Cover for the upper forearm of a humanoid robot, 200 a year.

- Heights are below the elbow axis. The forearm's own axis lies 6 behind that.
- Two fork plates come down from the elbow: outer faces 62 apart, 30 wide, ending at 44.
- A crossbar joins them. Its rear face is 28.5 behind the forearm's axis, and can take an M3 screw at 39.
- A Ø55 drive hangs from 44 to 92.
- From 99 down, a wrist cover of Ø60.6 turns against this one.
- Ø70 discs cap the elbow and move with the forearm.
- The elbow folds forward by 130°, towards the upper arm. The upper arm's front lies about 20 ahead of the elbow axis at 40 above it, and 27 at 75. A notch in that front, 47 wide and from 20 to 53 above the axis, is free to 13 ahead of the axis, but for the elbow's barrel of Ø65.
- It must come off towards the hand, once that is removed. It carries no load but knocks.

Since it can slide off over the drive, the sleeve needs no split: one closed tube, without a seam along the arm. It is sintered from PA12 and painted.

The wall is 2.2. At the lower end the inside is about Ø56, just over the drive. The end stops at 98.6, so that with an equal share on the wrist's side a gap of 0.8 remains.

The fork plates are wider than a round sleeve, so two flat cheeks swell out over them and fade into the tube below. Inside, a pocket clears the plates by 0.3 and leaves 1.5 of wall over their faces. Along their edges, where the cheeks are rounded, the wall thins to 1.0.

The top edge slopes: it ends at 27 behind and about 40 in front, to make way for the upper arm when the elbow folds. Round the elbow discs it is cut back by 0.8. A shallow notch, 33 wide, marks the front of the lower seam.

One M3 button-head screw from behind, in a boss that bears on the crossbar, holds it. Its seat is sunk by about 1.5, so the head, 1.65 high, stands about 0.2 proud.

The part in CadQuery (millimetres):

```python
"""Forearm sleeve. The origin lies on the forearm's own axis, level with the elbow axis. z looks up the arm, so heights below the elbow are negative; the front is -y."""

import math
import cadquery as cq

ELBOW_AHEAD = 6
FOREARM_SEAM = 99
WALL, SEAM = 2.2, 0.8  # covers, and the gap between two that turn on each other
ELBOW_DISC_R = 35
FOREARM_SKIN = [(-202, 24, -24, 24, 2), (-170, 26, -26, 26, 2), (-135, 28.5, -28.5, 28.5, 2), (-99, 30.3, -30.3, 30.3, 2), (-60, 31.5, -31.2, 31.5, 2.15), (-20, 32, -31, 32, 2.3)]
FOREARM_SLOT = (33, 2.4)
CLEARANCE = {3: 3.4}

# the elbow's fork, whose plates sit on a crossbar
length, floor, plate = 48, 3.5, 5
bar, bar_d, bar_top = 11, 57, 34
neck = 15
bar_end = bar_top + bar - 1  # the next drive's back, from a fork's axis
bar_mid = (bar_top + bar_end) / 2
half = (length + floor + 0.5) / 2 + plate


def section(z, half, front, back, n):
    """A closed superellipse at height z, of fullness n; its seam lies at the middle of the back."""
    bend = lambda v: math.copysign(abs(round(v, 12)) ** (2 / n), v)
    count = 32
    turns = [k * math.pi / 360 for k in range(721)]
    fine = [(half * bend(math.sin(t)), (front + back) / 2 + (back - front) / 2 * bend(math.cos(t))) for t in turns]
    run = [0]
    for a, b in zip(fine, fine[1:]):
        run.append(run[-1] + math.dist(a, b))
    points, i = [], 0
    for k in range(count):
        s = run[-1] * k / count
        while run[i + 1] <= s:
            i += 1
        t = (s - run[i]) / (run[i + 1] - run[i])
        points.append(cq.Vector(*(a + (b - a) * t for a, b in zip(fine[i], fine[i + 1])), z))
    return cq.Wire.assembleEdges([cq.Edge.makeSpline(points, periodic=True, parameters=list(range(count + 1)))])


def even(rows):
    """Rows at even steps, on curves that pass through the given ones and never overshoot them."""
    steps = [math.hypot(b[0] - a[0], max(abs(v - u) for u, v in zip(a[1:4], b[1:4]))) for a, b in zip(rows, rows[1:])]
    rates = [[(v - u) / h for u, v in zip(a, b)] for a, b, h in zip(rows, rows[1:], steps)]
    slopes = [rates[0], *([2 * p * q / (p + q) if p * q > 0 else 0 for p, q in zip(a, b)] for a, b in zip(rates, rates[1:])), rates[-1]]
    out, count = [], min(2 * len(rows), 20)
    for i in range(count):
        s, k = i * sum(steps) / (count - 1), 0
        while k < len(steps) - 1 and s > steps[k]:
            s, k = s - steps[k], k + 1
        t, h = s / steps[k], steps[k]
        out.append([(1 + 2 * t) * (1 - t) ** 2 * a + t * (1 - t) ** 2 * h * p + t * t * (3 - 2 * t) * b + t * t * (t - 1) * h * q for a, b, p, q in zip(rows[k], rows[k + 1], slopes[k], slopes[k + 1])])
    return out


def hull(rows, inset=0.0):
    """The smooth solid through rows, or the one that lies inset inside it, with every row at its height."""
    rows, out = even(rows), []
    for k, row in enumerate(rows):
        a, b = rows[max(k - 1, 0)], rows[min(k + 1, len(rows) - 1)]
        side, front, back = (inset / math.cos(math.atan2(b[i] - a[i], b[0] - a[0])) for i in (1, 2, 3))
        out.append(section(row[0], row[1] - side, row[2] + front, row[3] - back, row[4]))
    return cq.Workplane(obj=cq.Solid.makeLoft(out))


def cheek(x, y, z):
    """A rounded rectangle at height z, reaching x and y to either side."""
    return cq.Sketch().rect(2 * x, 2 * y).vertices().fillet(3).moved(cq.Location(cq.Vector(0, 0, z)))


FAR = 200
SLEEVE_SCREW = cq.Plane(origin=(0, bar_d / 2 + 1.8, -bar_mid), xDir=(1, 0, 0), normal=(0, 1, 0))

tabs = (
    cq.Workplane("XY")
    .placeSketch(
        cheek(half - 4, neck - 5, 8 - FOREARM_SEAM),
        cheek(half + 1.8, neck + 2, -bar_end - 2),
        cheek(half + 1.8, neck + 2, -20),
    )
    .loft(ruled=True)
)

# the room inside, less the boss under the screw
boss = cq.Workplane(SLEEVE_SCREW).workplane(offset=-1.8).circle(9 / 2).extrude(6.8)
room = hull(FOREARM_SKIN, WALL).cut(boss)
fork_room = (
    cq.Workplane("XY")
    .workplane(offset=-bar_end - 0.3)
    .rect(2 * (half + 0.3), 2 * (neck + 0.3))
    .extrude(bar_end + 0.3)
)

# the ends, seen from the side
bottom = SEAM / 2 - FOREARM_SEAM
ends = (
    cq.Workplane("YZ")
    .polyline([(-50, bottom), (50, bottom), (50, -27), (12, -27), (-20, -39), (-50, -42)])
    .close()
    .extrude(FAR, both=True)
)

# the slot in the front of the lower edge
slot_top = FOREARM_SLOT[1] - FOREARM_SEAM - SEAM / 2
slot = (
    cq.Workplane("XY")
    .box(FOREARM_SLOT[0], FAR, FAR, centered=(True, False, False))
    .translate((0, -FAR, slot_top - FAR))
    .edges("|Y and >Z")
    .fillet(1)
)

elbow_disc = cq.Workplane("YZ", origin=(0, -ELBOW_AHEAD, 0)).circle(ELBOW_DISC_R + 0.8).extrude(FAR, both=True)
screw_hole = cq.Workplane(SLEEVE_SCREW).circle(CLEARANCE[3] / 2).extrude(-2)
screw_head = cq.Workplane(SLEEVE_SCREW).circle(6.2 / 2).extrude(5)

result = (
    hull(FOREARM_SKIN)
    .union(tabs)
    .cut(room)
    .cut(fork_room)
    .intersect(ends)
    .cut(slot)
    .cut(elbow_disc)
    .cut(screw_hole)
    .cut(screw_head)
)
```
